A cable chain follows a slide on a take-out robot. Its moving end hangs beside an upright post on that slide, and this part joins the two.

Datum: the post's outer face, its front edge, and the level of the chain's top.
- The post is 74 mm wide. It has M4 threads 15 and 59 mm behind the front edge, 20 mm above the chain's top.
- The chain runs parallel to the post's face with its middle 82 mm out. Its end link takes two M4 screws from above, 73 and 91 mm out, 34 mm in front of the post's edge.
- Tubes leave the chain and pass through a window in the post, which reaches from 39 mm below the chain's top to 5 mm above it.
- Chain and tubes load it with about 1 kg, shaken at up to 14 m/s².

300 a year, in oily air.

The chain's end lies both outside and in front of the post, so the shelf has to reach in two directions. One piece of 3 mm S235 sheet does it, laser-cut, folded once and powder coated.

The flat part is 104 x 122 mm and lies on top of the chain's end link. The flange turns up, not down, because the tubes pass underneath into the post's window. It is 28 mm high and carries two 4.5 mm holes for the post's threads.

In front of the post there is nothing to screw to, so the flange stops at the post's edge and only the flat runs on. A 4 mm slot at that point lets the fold end without tearing.

The weight bends the flat at the fold by 10 N x 82 mm on 111 mm³, about 7 MPa, and roughly twice as much when shaken.

The model, in FreeCAD:

```python
"""Sub chain shelf.

The post's outer face lies at x = -211 and looks toward -x, its front edge at y = 8 with the front toward -y, and the chain's top at z = 184.
"""

import math
import FreeCAD as App
import Part
from FreeCAD import Vector


def both(size, centre=0):
    return centre - size, centre + size


def grid(us, vs):
    return [(u, v) for u in us for v in vs]


CLEAR = {3: 3.4, 4: 4.5, 5: 5.5, 6: 6.6, 8: 9, 10: 11, 16: 17.5}
WIDE_LINK_HEIGHT = 34
SLIM_LINK_HEIGHT, SLIM_LINK_RADIUS = 28, 95
CHAIN_PLAY = 3
CHAIN_SCREWS = grid((4,), both(9))
SUB_LANE = -293
ARM_X = 15
LIFT_CHAIN_Y = 45
LIFT_CHAIN_X = ARM_X - CHAIN_PLAY - SLIM_LINK_HEIGHT / 2 - 2 * SLIM_LINK_RADIUS
POST_X = LIFT_CHAIN_X - SLIM_LINK_HEIGHT / 2
POST_Y = both(37, LIFT_CHAIN_Y)
POST_T = 5
KICK_CHAIN_Y, KICK_CHAIN_Z, SHELF_T, SHELF_SCREWS = -22, 167, 3, grid(both(22, LIFT_CHAIN_Y), (204,))


def line(a, b):
    return Part.LineSegment(a, b).toShape()


def arc(a, b, c):
    return Part.Arc(a, b, c).toShape()


def bent(tip, root, under, top, thickness, radius, limits):
    """Bent sheet: a flat and an upright flange, with the radius on the outside of the bend."""
    y = limits[0]
    x, z = root - radius, under + radius
    inner = radius - thickness
    c = math.sqrt(0.5)
    p = [
        Vector(tip, y, under),
        Vector(x, y, under),
        Vector(root, y, z),
        Vector(root, y, top),
        Vector(root - thickness, y, top),
        Vector(root - thickness, y, z),
        Vector(x, y, under + thickness),
        Vector(tip, y, under + thickness),
    ]
    profile = Part.Wire([
        line(p[0], p[1]),
        arc(p[1], Vector(x + radius * c, y, z - radius * c), p[2]),
        line(p[2], p[3]),
        line(p[3], p[4]),
        line(p[4], p[5]),
        arc(p[5], Vector(x + inner * c, y, z - inner * c), p[6]),
        line(p[6], p[7]),
        line(p[7], p[0]),
    ])
    return Part.Face(profile).extrude(Vector(0, limits[1] - limits[0], 0))


def slot(x, y, z, length, width, height):
    r = width / 2
    a, b = both(length / 2 - r, x)
    profile = Part.Wire([
        line(Vector(a, y - r, z), Vector(b, y - r, z)),
        arc(Vector(b, y - r, z), Vector(b + r, y, z), Vector(b, y + r, z)),
        line(Vector(b, y + r, z), Vector(a, y + r, z)),
        arc(Vector(a, y + r, z), Vector(a - r, y, z), Vector(a, y - r, z)),
    ])
    return Part.Face(profile).extrude(Vector(0, 0, height))


root, tip, under = POST_X - POST_T, SUB_LANE - 22, KICK_CHAIN_Z + WIDE_LINK_HEIGHT / 2
front = KICK_CHAIN_Y - 18

shelf = bent(tip, root, under, under + 28, SHELF_T, 2 * SHELF_T, (front, POST_Y[1]))
shelf = shelf.cut(Part.makeBox(2 * SHELF_T + 1, POST_Y[0] - front + 1, 30, Vector(root - 2 * SHELF_T, front - 1, under - 1)))
shelf = shelf.cut(slot(root - SHELF_T, POST_Y[0] - 2, under - 1, 16, 4, SHELF_T + 2))  # bend relief
for u, v in CHAIN_SCREWS:
    shelf = shelf.cut(Part.makeCylinder(CLEAR[4] / 2, SHELF_T + 2, Vector(SUB_LANE + v, KICK_CHAIN_Y - u, under - 1)))
for y, z in SHELF_SCREWS:
    shelf = shelf.cut(Part.makeCylinder(CLEAR[4] / 2, SHELF_T + 2, Vector(root - SHELF_T - 1, y, z), Vector(1, 0, 0)))

result = shelf.removeSplitter()
Part.show(result)
```
